Front half of a gripper's driven fingertip. Datum: the finger's pivot axis at the hand's mid-plane; x away from the other finger, y backward, z up, gripper shut.

- Side plate: inner face at y = −18.5. A 2 mm dowel, 6 mm long, at x = 4.3, z = −19.2 enters the plate by 2.5 mm. A 2.2 mm screw comes through the plate at x = 3.5, z = −24.5 and reaches in to y = −9.
- Rear half: meets this one at y = 0. Two 19 mm countersunk screws tie them: one from the front, head at y = −12.8, at x = −2.6, z = −39; one from the rear at x = −3.6, z = −44, ending at y = −8.4.
- The other finger's face meets this one at x = −10.
- The hand's servo fills y = −13 to 0 down to z = −13.5. The palm fills x below −1.5 down to z = −20.5.
- Load: 2.8 N at z = −45; up to 0.25 N m through the side plate's joint.
- 40 a year.

A fingertip that spans the servo needs a leg on each side. Printed in one piece and laid on one leg, it would need support under all the rest. As a half, it stands on its flat joint face and needs little support, under the end of its leg. It is a PETG print in fine layers.

The leg is 5 mm thick and ends at z = −16.2, below the servo. The screw clamps it to the side plate but would let it turn, so the dowel takes the moment with it. They are 5.4 mm apart, so 0.25 N m is 47 N on the dowel. Over 2 × 3.5 mm of jaw that is about 7 MPa. The dowel's hole is reamed to 1.99 mm for a press fit.

Below the leg, the half slopes in from 18.5 mm to 6.9 mm at the tip, so the finished fingertip is about 14 mm wide there. The gripping face is flat from z = −35 to −55.5 and stays 0.2 mm short of the meeting plane. The leg's upper end and the back of the tip are rounded.

The part in CadQuery (millimetres):

```python
"""Driven jaw A."""

import cadquery as cq

FINGER_X = 10
HORN = 18.5
CLEAR = 2.5
PILOT = 1.9
CSK_D = 4.4
JAW_SCREW, KNUCKLE_R = (3.5, -24.5), 4.5
JAW_PIN = (4.3, -19.2)
PIN_L = 6
PIN_OUT = 2.5
PIN_PRESS = 1.99
PIN_ROOM = 0.6
JAW_TIP, JAW_MOUTH, JAW_TIP_Y, JAW_LEG = -55.5, -35, 6.5, 5
JAW_TIES = ((-2.6, 12.8, -39), (-3.6, 10.6, -44))   # screws that join the halves: from the front, from the rear
JAW_TIE_L = 19
LEG_ROUND, JAW_ROUND = 3.5, 1.2                  # the end of the leg, and the back of the fingertip


grip, (x, z), outer = 0.2 - FINGER_X, JAW_SCREW, HORN
top = JAW_PIN[1] + 3

jaw = (
    cq.Workplane("XZ")
    .moveTo(x - 3.4, top)
    .lineTo(x + KNUCKLE_R + 0.5, top)
    .lineTo(x + KNUCKLE_R, z)
    .spline([(1.5, -44), (grip + 2, JAW_TIP)], tangents=[(-0.12, -1), (-1, -0.55)], includeCurrent=True)
    .lineTo(grip, JAW_TIP)
    .lineTo(grip, JAW_MOUTH)
    .spline([(-3, JAW_MOUTH + 2.5), (x - KNUCKLE_R, z)], tangents=[(1, 0), (0.1, 1)], includeCurrent=True)
    .close()
    .extrude(outer)
    .edges("|Y").edges(">Z").fillet(LEG_ROUND)
)

profile = [(0, JAW_TIP - 1), (JAW_TIP_Y, JAW_TIP - 1), (outer, z - KNUCKLE_R), (outer, top), (outer - JAW_LEG, top), (outer - JAW_LEG, z - 2), (0, JAW_MOUTH - 1)]
jaw = jaw.intersect(
    cq.Workplane("YZ").polyline([(-y, h) for y, h in profile]).close().extrude(30, both=True)
)

slope = jaw.faces("%PLANE").sort(lambda f: f.normalAt().dot(cq.Vector(0, -1, -1)))[-1]
jaw = slope.edges().sort(lambda e: e.Length())[-1].fillet(JAW_ROUND)

# pin and knuckle screw
jaw = (
    jaw.faces("<Y").workplane(origin=(JAW_PIN[0], 0, JAW_PIN[1]))
    .hole(PIN_PRESS, PIN_L - PIN_OUT + PIN_ROOM)
)
jaw = jaw.faces("<Y").workplane(origin=(x, 0, z)).hole(PILOT, 8)

# front tie: room for the head, then the countersunk hole
tie_x, tie_y, tie_z = JAW_TIES[0]
jaw = jaw.faces("<Y").workplane(origin=(tie_x, 0, tie_z)).hole(CSK_D, outer - tie_y)
jaw = (
    jaw.faces("<Y").workplane(offset=tie_y - outer, origin=(tie_x, 0, tie_z))
    .cskHole(CLEAR, CSK_D, 90)
)

# rear tie: pilot hole from the joint face
tie_x, tie_y, tie_z = JAW_TIES[1]
jaw = (
    jaw.faces(">Y").workplane(origin=(tie_x, 0, tie_z))
    .hole(PILOT, JAW_TIE_L + 0.8 - tie_y)
)

result = jaw
```
